The whole thumb of a robot hand hangs on this shaft and swings 75 degrees with it. The shaft passes through a hub 11.9 mm long with a 3.02 mm bore, where a set screw can lock it. In a slot of the hub it also passes through the lever that swings the thumb, 2 mm thick with a 3.02 mm bore, which a second set screw presses against the shaft. On each side it runs in a bronze bush with a 3.03 mm bore and 4.6 mm of bearing length; the bushes measure 21.2 mm over their outer faces. It must stay put endways, yet a depot must be able to slide it out with hand tools to change the thumb. When someone leans 78 N on the open thumb, each bush carries about 600 N across the shaft. The joint is greased and works indoors. We build 1,000 hands a year, with one shaft in each.

The bores ask for a plain 3 mm shaft. With 600 N in the middle of a bush, 2.3 mm from the hub's face, it bends to 600 x 2.3 / 2.65 = 520 MPa. That and the wear in the bushes call for hardened shaft steel.

A head at one end would still let it come out that way, but would need thicker bar and grinding up to a shoulder. So it has none, and both ends are alike: a groove 2.3 mm in diameter and 0.7 mm wide for a standard DIN 6799 clip. The grooves' inner faces are 21.3 mm apart, which with clips 0.6 mm thick gives 0.3 mm of play over the bushes. Beyond each groove is a 0.8 mm land, so the shaft is 24.3 mm long. A 0.2 mm chamfer at each end leads it through the bushes. It is cut from hardened bar ground to 3 mm, and the grooves and chamfers are hard-turned or ground.

CAD program (CadQuery, mm):

```python
"""Swing shaft. Slides out once its clips are off and both set screws, the hub's and the lever's, are loose, which frees the thumb and then the palm shell."""

import cadquery as cq

PLAY = 0.1
LUGS = (50, 66)
LUG_T = 3.6
BEARING_FLANGE = 0.8
CLIP_SPAN, CLIP_GROOVE, CLIP_LAND = LUGS[1] + LUG_T - LUGS[0] + 2 * BEARING_FLANGE + PLAY, (2.3, 0.7), 0.8  # DIN 6799 grooves
SWING_SHAFT_L = CLIP_SPAN + 2 * (CLIP_GROOVE[1] + CLIP_LAND)
SHAFT_D = 3

groove = (
    cq.Workplane("XY", origin=(0, 0, CLIP_SPAN / 2))
    .circle(SHAFT_D)
    .circle(CLIP_GROOVE[0] / 2)
    .extrude(CLIP_GROOVE[1])
)

shaft = (
    cq.Workplane("XY")
    .cylinder(SWING_SHAFT_L, SHAFT_D / 2)
    .faces("|Z")
    .edges()
    .chamfer(0.2)
    .cut(groove)
    .cut(groove.mirror("XY"))
)

result = shaft
```
